The lower front skin of a small toy drone's fuselage closes the nose under the canopy and holds a lamp. 100,000 a year.

Datum: top of the battery bay's deck, y aft, z up.
- The canopy's edge lies in the plane z = 13.6 + 0.12y. Its half width is 8.1 mm at y = -95, 15.7 at -71, 18.3 at -52 and 20 at -17; the nose tip is at y = -105.
- The canopy offers a screw boss ending at y = -82, z = 3, and two 1.6 mm holes at x = ±17, y = -30.
- The bay offers a boss ending at y = -58, z = -5. Both bosses take 1.7 mm screws driven from below.
- The bay's front wall is at y = -47, 28 mm wide. Its door screw, at y = -47.2, must stay reachable from below. A tray 12 mm wide runs on ahead of the wall to y = -75, down to about z = -6.
- At y = -27.9 a web stands out from each side of the bay to a skid's socket. It reaches x = ±17 at the deck and further out below; above the deck it slopes in to x = ±13 at z = 4 and runs across as a rib. The arms' cross member runs right across from y = -7.5 aft, up to z = 12.
- A 3 mm lamp with a 3.8 mm flange shines down at y = -93.
- Light knocks in landing; the skin should add little mass.

The skin carries little load but shows, and it must meet the canopy all round. At 100,000 a year that means an ABS moulding with a 0.95 mm wall.

I part the tool on the sloping seam itself, so the visible edge is also the mould's edge and the whole shell draws without slides. The hull section is widest at the seam and drafted from there.

Two screws hold it, one to the canopy and one to the bay. Each head sinks into a well, 3.5 mm across at its 1.1 mm thick floor, so nothing stands out underneath. Two 1.4 mm pins at x = ±17 enter the canopy's holes and keep the long, thin sides in line. Solid bosses under these pins would make the side 3.5 to 4.4 mm thick there, about four times the wall, and it would sink where it shows. So each boss is cored from below, 1.8 mm across at its mouth and up to z = 9, which leaves a 1.2 mm floor under the pin; the skin is open beneath them, so this needs no slide. Outside the core the side is 0.8 mm thick at its lower edge and 1.8 mm at z = 9, still nearly twice the wall, so the first mouldings must be looked at for a faint mark there.

The rear edge is cut away obliquely, from about y = -11 at the seam to about y = -51 low down. That leaves the door screw free. A small boss with a 3.1 mm hole takes the lamp, whose flange rests on its top at z = -1.4.

The model, in CadQuery:

```python
"""Chin."""

import math
import cadquery as cq

WALL = 0.95
FRAME_WALL = 1.1
DRAFT = 1.0
CLEAR = 1.9
WELL = 3.5
WELL_BOSS = WELL + 2 * WALL
NOSE_Y, WING_END, SEAM_Z, SEAM_SLOPE = -105.0, 31.0, 13.6, 0.12
HULL = [(NOSE_Y, 0, 0, 0), (-102.5, 3.9, 3.0, 3.1), (-95, 8.1, 6.0, 6.5), (-86, 11.7, 8.5, 9.7), (-71, 15.7, 12.0, 14.5), (-52, 18.3, 14.3, 18.5),
        (-36, 19.4, 15.0, 20.0), (-17, 20.0, 14.6, 20.2), (-2, 20.0, 14.2, 20.2), (11, 18.8, 14.0, 20.2), (22, 17.3, 14.0, 20.2),
        (WING_END + 4, 15.3, 14.0, 20.2)]
CHIN_EDGE = [(-53, -16), (-50, -6), (-46, -2.5), (-16, 4.5), (-9.5, 14)]
CHIN_NOSE_SCREW, CHIN_BAY_SCREW, CHIN_PINS, LAMP_AT = (-82.0, 3.0), (-58.0, -5.0), (17.0, -30.0), (-93.0, -1.4)


def posts(places, z0, z1, d, draft=DRAFT):
    """Round bosses or cored holes, d across at z0 and narrowing toward z1."""
    high = z1 - z0
    tip = d / 2 - high * math.tan(math.radians(draft))
    post = cq.Solid.makeCone(d / 2, tip, high) if draft else cq.Solid.makeCylinder(d / 2, high)
    across = (0.8, 0.6, 0)  # keeps the round face's seam clear of ribs and walls
    return cq.Workplane(obj=cq.Compound.makeCompound([post.moved(cq.Plane((x, y, z0), across, (0, 0, 1)).location) for x, y in places]))


def last_at(values, x):
    """Index of the last of the rising values that is not above x."""
    return sum(value <= x for value in values) - 1


def between(rows, x):
    """The row at x, on curves that pass through the given rows and never overshoot them."""
    rates = [[(v - u) / (b[0] - a[0]) for u, v in zip(a, b)] for a, b in zip(rows, rows[1:])]
    slopes = [rates[0], *([2 * p * q / (p + q) if p * q > 0 else 0 for p, q in zip(a, b)] for a, b in zip(rates, rates[1:])), rates[-1]]
    k = min(max(last_at([row[0] for row in rows], x), 0), len(rows) - 2)
    h = rows[k + 1][0] - rows[k][0]
    t = (x - rows[k][0]) / h
    return [(1 + 2 * t) * (1 - t) ** 2 * a + t * (1 - t) ** 2 * h * p + t * t * (3 - 2 * t) * b + t * t * (t - 1) * h * q
            for a, b, p, q in zip(rows[k], rows[k + 1], slopes[k], slopes[k + 1])]


def seam(y):
    """Height of the joint between canopy and chin, which is also their parting plane."""
    return SEAM_Z + SEAM_SLOPE * y


def hull_section(y, half, high, fullness, past=0.6):
    """Half an oval that stands just past the seam (hangs, if high is negative), drafted at its widest."""
    base = seam(y) - math.copysign(past, high)
    high += math.copysign(past, high)
    lean = min(0.04 * abs(high), 0.5 * half)
    turns = [k * math.pi / 200 for k in range(201)]
    rise = [math.sin(t) ** (2 / fullness) if 0 < k < 200 else 0 for k, t in enumerate(turns)]
    fine = [cq.Vector((half - lean * r) * math.copysign(abs(math.cos(t)) ** (2 / fullness), math.cos(t)), y, base + high * r)
            for t, r in zip(turns, rise)]
    run = [0]
    for a, b in zip(fine, fine[1:]):
        run.append(run[-1] + (b - a).Length)
    points = [fine[0]]
    for k in range(1, 10):
        s = run[-1] * k / 10
        i = last_at(run, s)
        points.append(fine[i] + (fine[i + 1] - fine[i]) * ((s - run[i]) / (run[i + 1] - run[i])))
    points.append(fine[-1])
    ways = [cq.Vector(-lean, 0, way * high).normalized() * (run[-1] / 10) for way in (1, -1)]
    oval = cq.Edge.makeSpline(points, tangents=ways, parameters=list(range(11)), scale=False)
    return cq.Wire.assembleEdges([oval, cq.Edge.makeLine(fine[-1], fine[0])])


def hull(grow=0.0):
    """The fuselage's skin below the seam, grown or shrunk. Only the skin itself ends exactly on the seam."""
    rows = [(math.sqrt(y - NOSE_Y), half, deep) for y, half, _, deep in HULL]
    sections, count = [], 22
    for k in range(count + 1):
        s = 0.3 + (rows[-1][0] - 0.3 - 0.05 * (grow >= 0)) * k / count
        (_, half, high), (_, wider, higher) = between(rows, s), between(rows, s + 0.01)
        across, up = math.atan2(wider - half, 0.02 * s), math.atan2(higher - high, 0.02 * s)
        y = NOSE_Y + s * s - grow * math.sin(across)
        high += grow * (1 - math.sin(across) * math.sin(up)) / math.cos(up)
        sections.append(hull_section(y, half + grow * math.cos(across), -high, 3.0))
    skin = cq.Workplane(obj=cq.Solid.makeLoft(sections))
    if not grow:
        other_side = [(-150, seam(-150)), (100, seam(100)), (100, 50), (-150, 50)]
        skin = skin.cut(cq.Workplane("YZ").polyline(other_side).close().extrude(30, both=True))
    return skin


chin_opening = (
    cq.Workplane("YZ")
    .polyline([*CHIN_EDGE, (CHIN_EDGE[-1][0], 22), (40, 22), (40, -16)])
    .close()
    .extrude(25, both=True)
)

pins = [(way * CHIN_PINS[0], CHIN_PINS[1]) for way in (1, -1)]
bosses = posts([(0, LAMP_AT[0])], -7, LAMP_AT[1], 5.4)
for y, z in (CHIN_NOSE_SCREW, CHIN_BAY_SCREW):
    bosses = bosses.union(posts([(0, y)], z - 12, z, WELL_BOSS + 0.6))
bosses = bosses.union(posts(pins, -4, seam(CHIN_PINS[1]) + 0.2, 4.0)).intersect(hull(-WALL / 2))

chin = (
    hull()
    .cut(hull(-WALL))
    .union(bosses)
    .union(posts(pins, seam(CHIN_PINS[1]), seam(CHIN_PINS[1]) + 2.5, 1.4))
    .cut(chin_opening)
    .cut(posts(pins, 0, seam(CHIN_PINS[1]) - 1, 1.8, draft=0.5))  # cores the pins' bosses from below, against sink marks on the side
)
for y, z in (CHIN_NOSE_SCREW, CHIN_BAY_SCREW):
    chin = chin.cut(posts([(0, y)], z - 12, z - FRAME_WALL, WELL + 0.4))
    chin = chin.cut(posts([(0, y)], z - 2, z + 1, CLEAR, draft=0))
chin = chin.cut(posts([(0, LAMP_AT[0])], -8, 0, 3.1, draft=0))  # takes a 3 mm lamp

result = chin
```
